This piece closes a toy's gearbox from above and is also the visible front of its hull. Measure x back from the upright spindle, y to the right, h up from the 2 mm lay shaft, which lies along x at y 0.

- Lay shaft bearings: x 10.8, 34.1, 45.9, 49.8; the base holds their lower halves.
- Spindle journal: 4.4 across, h 4.5 to 6; the crown wheel under it is 15.7 across.
- Clutch shaft: upright, 2 mm, x 40, y 15, top at h 6.6; its wheel is 25 across.
- Gear: 27.6 across, x 53 to 55.5.
- Motor: 20.1 wide, 15.1 high, x 61 to 86, y -14.9, h 5.1.
- Base: seam at h -7.4; 5.1 mm holes at x 13.2, y ±21.5.
- Chassis, under the base: screw points x 13.2, y ±21.5, h -12, and (76, 1), (61, 19) at h 1. Its battery bay reaches up to h -4.4 from x 56 back; wires run over it below h 0, at y -29 and y 23 to 27.
- Folded legs leave ±10.8 for x -4 to 8, then ±10 above h -2 to x 25.
- Ceiling: h 15.4 over the motor, 16.7 elsewhere.
- A folded deck rests at x 0, h 7.5.

The worm, 6.9 across at x 35 to 45, pushes with 5 N. 200,000 a year.

The cover is a thin shell that must hold three shafts in line with the base, so I mould it in ABS with 1.5 mm walls, 1 mm beside the clutch's wheel, and keep every bearing in the direction of draw. Four ribs, 1.4 mm thick, carry the upper halves of the lay shaft's 2.15 mm bores. The shaft can then be laid in from above with its gears already on. The spindle's journal and the clutch shaft run in upright bores, 4.55 and 2.1 mm, with a lead-in that finds the shafts as the cover comes down.

Outside, the shape follows what it covers. The prow is 20 mm wide, to pass between the legs. Behind it a low apron spreads out beneath them. A house over the large gear clears its teeth by 0.4 mm, and ribs under the motor's roof hold the can down on its flat. A small pad over the spindle takes the folded deck. Two long bosses and two ears meet the four screw points.

The model, in CadQuery:

```python
"""Gearbox cover. The green front of the base; it is also the upper half of the gearbox.

Here the spindle stands at x 88 and the lay shaft lies at z 27.
"""

import math
import cadquery as cq

THIN, SEAT = 1.5, 1.4  # the cover's walls; what a short screw clamps
DRAFT = 1
RIB_DRAFT = 0.6
EDGE_R = 0.6
PIN_PLAY, SPLIT_PLAY, LEAD_IN = 0.1, 0.15, 0.3  # of a steel shaft in a cored bore, and in a parted one
SCREW_D = 2.3
PILOT_D, LONG_PILOT, CLEAR_D = 1.9, 7.2, 2.6
BOSS_D = 4.8
PIN_D = 2
CLUTCH_SHAFT_L = 22
FINE_M = 0.5
PINION_TEETH = 9
LAY_TEETH = 54
WORM_WHEEL_TEETH = 48
WORM_D = 6
WORM_X = 128
LAY_Z = 27
LAY_BEARINGS = [98.8, WORM_X - 5.9, WORM_X + 5.9, 137.8]
CROWN_AXIS = 4.45
CASE_FLOOR = 19.6
CASE_TOP = 32.2
PROW_TOP = 33.5
MOTOR_CASE_TOP = 42.7
MOTOR_ROOF = 41.9  # 0.5 under the ceiling over the motor
MOTOR_X = 149
MOTOR_ANGLE = 161
MOTOR_FLATS = 15.1
MOTOR_L = 25
CLUTCH_LOW = 11.6
CLUTCH_SPRING_Z = 25.5
CLUTCH_SPRING_L = 5
CLUTCH_COLLAR_Z, CLUTCH_COLLAR_H = CLUTCH_SPRING_Z + CLUTCH_SPRING_L, 0.8
SWIVEL = (88, 0)
JOURNAL_D, JOURNAL_L, REST_Z = 4.4, 1.6, PROW_TOP + 1  # of the spindle's crown, and the cap over it that carries the folded deck
SPINDLE_L = 22
SPINDLE_Z = LAY_Z + CROWN_AXIS + JOURNAL_L - SPINDLE_L
BAY_X = 145.5
BAY_ROOF = 22.6
CASE_SCREW, MOTOR_SCREWS, MOTOR_SCREW_Z = (101.2, 21.5), [(164, 1), (149, 19)], 28


def polar(at, r, angle):
    return at[0] + r * math.cos(math.radians(angle)), at[1] + r * math.sin(math.radians(angle))


CLUTCH = (WORM_X, (WORM_D + FINE_M * WORM_WHEEL_TEETH) / 2)
MOTOR_Y, MOTOR_Z = polar((0, LAY_Z), FINE_M * (PINION_TEETH + LAY_TEETH) / 2, MOTOR_ANGLE)


def group(*solids):
    """The solids on one workplane."""
    return cq.Workplane().newObject(list(solids))


def soft(solid, r=EDGE_R):
    """A peg with its edges rounded."""
    return solid.fillet(r, [e for e in solid.Edges() if e.geomType() == "CIRCLE"])


def pair(*solids):
    """The solids and their twins on the other side."""
    return [twin for s in solids for twin in (s, s.mirror("XZ"))]


def both(half):
    """A whole plan from its right half."""
    return [*half, *((x, -y) for x, y in reversed(half) if y)]


def rect(u0, u1, v0, v1):
    return [(u0, v0), (u1, v0), (u1, v1), (u0, v1)]


def inset(points, by):
    """The outline drawn in by so much, with mitred corners."""
    by *= math.copysign(1, sum(a[0] * b[1] - b[0] * a[1] for a, b in zip(points, points[1:] + points[:1])))
    out = []
    for before, here, after in zip(points[-1:] + points, points, points[1:] + points[:1]):
        a = (cq.Vector(here) - cq.Vector(before)).normalized()
        b = (cq.Vector(after) - cq.Vector(here)).normalized()
        mitre = (a + b) * (by / (1 + a.dot(b)))
        out.append((here[0] - mitre.y, here[1] + mitre.x))
    return out


def strip(path, width):
    """The outline of a line of that width."""
    ways = [(cq.Vector(b) - cq.Vector(a)).normalized() for a, b in zip(path, path[1:])]
    mitres = [(a + b) * (width / 2 / (1 + a.dot(b))) for a, b in zip(ways[:1] + ways, ways + ways[-1:])]
    return [(u - s * m.y, v + s * m.x) for s in (1, -1) for (u, v), m in list(zip(path, mitres))[::s]]


def sewn(outlines):
    faces = [cq.Face.makeFromWires(cq.Wire.makePolygon(points, close=True)) for points in outlines]
    return cq.Solid.makeSolid(cq.Shell.makeShell(faces))


def between(low, high):
    return sewn([low, high, *([a, b, d, c] for a, b, c, d in zip(low, low[1:] + low[:1], high, high[1:] + high[:1]))])


def taper(points, h0, h1, draft=DRAFT):
    """An outline at height h0, extruded to h1; it narrows by the draft on the way."""
    far = inset(points, abs(h1 - h0) * math.tan(math.radians(draft)))
    return between([(u, v, h0) for u, v in points], [(u, v, h1) for u, v in far])


def block(u0, u1, v0, v1, h0, h1, draft=DRAFT):
    return taper(rect(u0, u1, v0, v1), h0, h1, draft)


def peg(at, d, h0, h1, draft=DRAFT):
    base, way, length = cq.Vector(*at, h0), cq.Vector(0, 0, math.copysign(1, h1 - h0)), abs(h1 - h0)
    if not draft:
        return cq.Solid.makeCylinder(d / 2, length, base, way)
    return cq.Solid.makeCone(d / 2, d / 2 - length * math.tan(math.radians(draft)), length, base, way)


def bore(at, d, h0, h1):
    return peg(at, d, h0, h1, 0)


def boss(at, face, root):
    return peg(at, BOSS_D, face, root, -RIB_DRAFT)


def pilot(at, face, depth):
    """A pilot hole with its lead-in; a negative depth runs down."""
    return [peg(at, PILOT_D, face, face + depth, RIB_DRAFT), peg(at, SCREW_D + 0.1, face, face + math.copysign(0.4, depth), 45)]


def lead_in(at, d, face, way):
    """The chamfer of a hole that runs that way from the face."""
    return peg(at, d + 2 * LEAD_IN + 0.2, face - 0.1 * way, face + (LEAD_IN + 0.1) * way, 45)


def walls(plan, z, draft=DRAFT, way=1):
    """Facets that rise (way 1) or hang (way -1) from the lines of a half plan that runs from nose to tail."""
    lean = math.tan(math.radians(draft))
    ways = [(cq.Vector(b) - cq.Vector(a)).normalized() for a, b in zip(plan, plan[1:])]
    return [((*a, z), (*b, z), (a[0] + w.y * lean, a[1] - w.x * lean, z + way)) for a, b, w in zip(plan, plan[1:], ways)]


def level(z):
    return (0, 0, z), (1, 0, z), (0, 1, z)


class Armour:
    """A faceted body, symmetric about y = 0. Each facet is three points of its right half; at the rims its shell is open."""

    def __init__(self, inside, facets, rims):
        self.planes = []
        for points in [*facets, *rims]:
            a, b, c = map(cq.Vector, points)
            normal = (b - a).cross(c - a).normalized()
            normal *= math.copysign(1, normal.dot(a - cq.Vector(inside[0], 0, inside[1])))
            sides = (1, -1) if abs(normal.y) > 1e-9 else (1,)
            self.planes += [(cq.Vector(normal.x, s * normal.y, normal.z), normal.dot(a), points in rims) for s in sides]

    def body(self, r=EDGE_R):
        """The solid body with its edges rounded."""
        shells = self.room(r).shell([], r).Shells()
        outer = max(shells, key=lambda s: s.BoundingBox().DiagonalLength)
        return cq.Solid.makeSolid(outer).intersect(self.room(-1, 0))

    def room(self, wall, past=1):
        """What a wall leaves inside; it runs on past the rims."""
        planes = [(n, d + past if rim else d - wall) for n, d, rim in self.planes]
        outlines = []
        for n, d in planes:
            plane = cq.Plane(origin=n * d, normal=n)
            points = [plane.toWorldCoords(p) for p in rect(-500, 500, -500, 500)]
            for m, e in planes:
                over = [m.dot(p) - e for p in points]
                kept = []
                for p, q, s, t in zip(points, points[1:] + points[:1], over, over[1:] + over[:1]):
                    kept += [p] * (s < 1e-7)
                    if min(s, t) < -1e-7 and max(s, t) > 1e-7:
                        kept.append(p + (q - p) * (s / (s - t)))
                points = kept
            outlines += [points] * (len(points) > 2)
        return sewn(outlines)

    def under(self, x, y):
        """The facet's point and normal where the plumb line through x, y meets the top."""
        z, n = min((((d - n.x * x - n.y * y) / n.z, n) for n, d, _ in self.planes if n.z > 0.1), key=lambda hit: hit[0])
        return cq.Vector(x, y, z), n

    def plate(self, points, high=0.4):
        """A raised plate on the facet under its middle."""
        at, n = self.under(*(sum(c) / len(points) for c in zip(*points)))

        def lay(outline, lift):
            return [(x, y, at.z - (n.x * (x - at.x) + n.y * (y - at.y)) / n.z + lift) for x, y in outline]

        return between(lay(points, -0.6), lay(inset(points, 0.1 * high + 0.06), high))

    def line(self, path, high=0.4, width=1.2):
        return self.plate(strip(path, width), high)


def bearing_rib(x, z, root, half=2.6):
    """A rib that carries half the bore of a shaft along x."""
    return block(x - 0.7, x + 0.7, -half, half, z, root, -RIB_DRAFT)


CASE_SEAT = 13.5
CASE_PLAN = [(96, 0), (96, 9), (104, 26.5), (114, 29.5), (146, 29.5), (146, 0)]
SPINE_PLAN = [(92, 0), (92, 9.3), (142, 9.3), (142, 0)]
PROW_PLAN = [(78, 0), (78, 4.2), (83.8, 10), (95, 10), (99, 6), (99, 0)]
PROW_RIM = inset(both(PROW_PLAN[1:-1]), 0.2)
CASE_END = BAY_X - THIN - 0.3
APRON = Armour((120, 22), [*walls(CASE_PLAN, CASE_FLOOR), level(24.4), ((96.1, 9, 22.4), (104, 26.4, 22.4), (100, 13, 24.4))], [level(CASE_FLOOR)])
HUMP = Armour((130, 26), [*walls([(113.7, 0), (113.7, 24), (118, 29.3), (145.8, 29.3), (145.8, 0)], CASE_FLOOR), level(CASE_TOP - 0.8)], [level(CASE_FLOOR)])
SPINE = Armour((110, 26), [*walls(SPINE_PLAN, CASE_FLOOR), level(CASE_TOP), ((90, 9.1, 29.2), (130, 9.1, 29.2), (90, 5.6, CASE_TOP))], [level(CASE_FLOOR)])
PROW = Armour((88, 26), [*walls(PROW_PLAN, CASE_FLOOR), level(PROW_TOP), *walls(PROW_RIM[-1:] + PROW_RIM[:5], PROW_TOP - 1.2, 45)], [level(CASE_FLOOR)])
MOTOR_END = MOTOR_X + MOTOR_L
MOTOR_RIBS = (MOTOR_X + 4, MOTOR_END - 8)

gear_house, motor_house = rect(138, 146.4, MOTOR_Y - 12.1, 16.2), rect(143, MOTOR_END - 1, MOTOR_Y - 12, MOTOR_Y + 12)
collar_top, journal_top = CLUTCH_COLLAR_Z + CLUTCH_COLLAR_H, SPINDLE_Z + SPINDLE_L
(x0, y0), (x1, y1) = MOTOR_SCREWS

cover = (
    cq.Workplane()
    .union(group(
        APRON.body(), HUMP.body(1), SPINE.body(), PROW.body(),
        taper(gear_house, CASE_FLOOR, MOTOR_CASE_TOP, RIB_DRAFT),
        taper(motor_house, BAY_ROOF, MOTOR_ROOF, RIB_DRAFT),
    ))
    .union(group(
        *pair(soft(peg(CLUTCH, 13, CASE_TOP - 1.8, 35.4, 12)), peg(CASE_SCREW, 8.6, CASE_FLOOR, 24.8, 3)),
        taper(both([(82.2, 3.4), (90, 4.6), (92.6, 3.4)]), PROW_TOP - 0.5, REST_Z, 20),
    ))
    .union(group(
        SPINE.plate(both([(105, 2), (107.5, 4.6), (121, 4.6)]), 0.5),
        *[SPINE.line([(x, -2), (x + 2.4, 2)], 0.9) for x in (109, 112, 115)],
    ))
    .union(group(
        PROW.line([(95.6, -5.6), (94.2, -2), (94.2, 2), (95.6, 5.6)]),
        SPINE.line([(103.4, -4.8), (101, -2), (101, 2), (103.4, 4.8)], 0.4, 1.4),
        *pair(*[APRON.line([(x, 11.4), (x + 3.6, 16.6)]) for x in (102, 105, 108)]),
    ))
)

# the inside: bearings, motor ribs, screw bosses and ears, wire notches
rooms = [
    APRON.room(THIN), HUMP.room(THIN), SPINE.room(THIN), PROW.room(THIN),
    peg(CLUTCH, 26.4, CASE_FLOOR - 1, CASE_TOP - 2.4, RIB_DRAFT),
    taper(inset(gear_house, THIN), CASE_FLOOR - 1, MOTOR_CASE_TOP - THIN, RIB_DRAFT),
    block(143.2, MOTOR_END + 1, MOTOR_Y - 10.5, MOTOR_Y + 10.5, CASE_FLOOR - 1, MOTOR_ROOF - THIN, RIB_DRAFT),
    *pair(peg(CLUTCH, 9, CASE_TOP - 3, 33.9, 12)),
]
standing = [
    *[bearing_rib(x, LAY_Z, 41) for x in LAY_BEARINGS],
    peg(SWIVEL, 7.6, LAY_Z + CROWN_AXIS + 0.25, PROW_TOP, -DRAFT),
    peg(CLUTCH, 5.2, collar_top + 0.1, 35, -DRAFT),
    *[block(x - 0.7, x + 0.7, MOTOR_Y - 6, MOTOR_Y + 6, MOTOR_Z + MOTOR_FLATS / 2 + 0.05, MOTOR_ROOF, -DRAFT) for x in MOTOR_RIBS],
]
cover = (
    cover.cut(group(*[room.cut(*standing) for room in rooms]))
    .union(group(*pair(boss(CASE_SCREW, CASE_SEAT + THIN, 23.4))))
    .cut(group(
        block(CASE_END - 0.1, 150, -31, 31, 18, BAY_ROOF + 0.05, RIB_DRAFT),
        block(141, 150, 16.5, 31, 18, MOTOR_SCREW_Z, RIB_DRAFT),
        block(141, 150, -31, MOTOR_Y - 12.4, 18, 27, RIB_DRAFT),
        block(148, 180, -31, MOTOR_Y - 9, 18, 27, RIB_DRAFT),
        block(x0 - 3.3, x0 + 3.3, MOTOR_Y + 10, 0, 18, MOTOR_SCREW_Z, RIB_DRAFT),
    ))
)

side_ear = (
    cq.Workplane(origin=(x0, y0 - 2, MOTOR_SCREW_Z))
    .slot2D(10, 6, 90)
    .extrude(SEAT, taper=2)
    .intersect(block(150, 180, MOTOR_Y + 11.2, 10, 20, 40, 0))
)
front_ear = (
    cq.Workplane(origin=(x1 - 2, y1, MOTOR_SCREW_Z))
    .slot2D(10, 6)
    .extrude(SEAT, taper=2)
    .intersect(block(145, 160, 10, 30, 20, 40, 0))
)
lay_bore = cq.Workplane("YZ", origin=(97, 0, LAY_Z)).circle((PIN_D + SPLIT_PLAY) / 2).extrude(139.2 - 97)

result = (
    cover.union(side_ear)
    .union(front_ear)
    .cut(lay_bore)
    .cut(group(
        bore(SWIVEL, JOURNAL_D + SPLIT_PLAY, 26, journal_top + 0.1),
        lead_in(SWIVEL, JOURNAL_D + SPLIT_PLAY, LAY_Z + CROWN_AXIS + 0.25, 1),
    ))
    .cut(group(
        bore(CLUTCH, PIN_D + PIN_PLAY, 30, CLUTCH_LOW + CLUTCH_SHAFT_L + 0.3),
        lead_in(CLUTCH, PIN_D + PIN_PLAY, collar_top + 0.1, 1),
        *pair(*pilot(CASE_SCREW, CASE_SEAT + THIN, LONG_PILOT)),
        *[bore(at, CLEAR_D, 27, 31) for at in MOTOR_SCREWS],
    ))
)
```
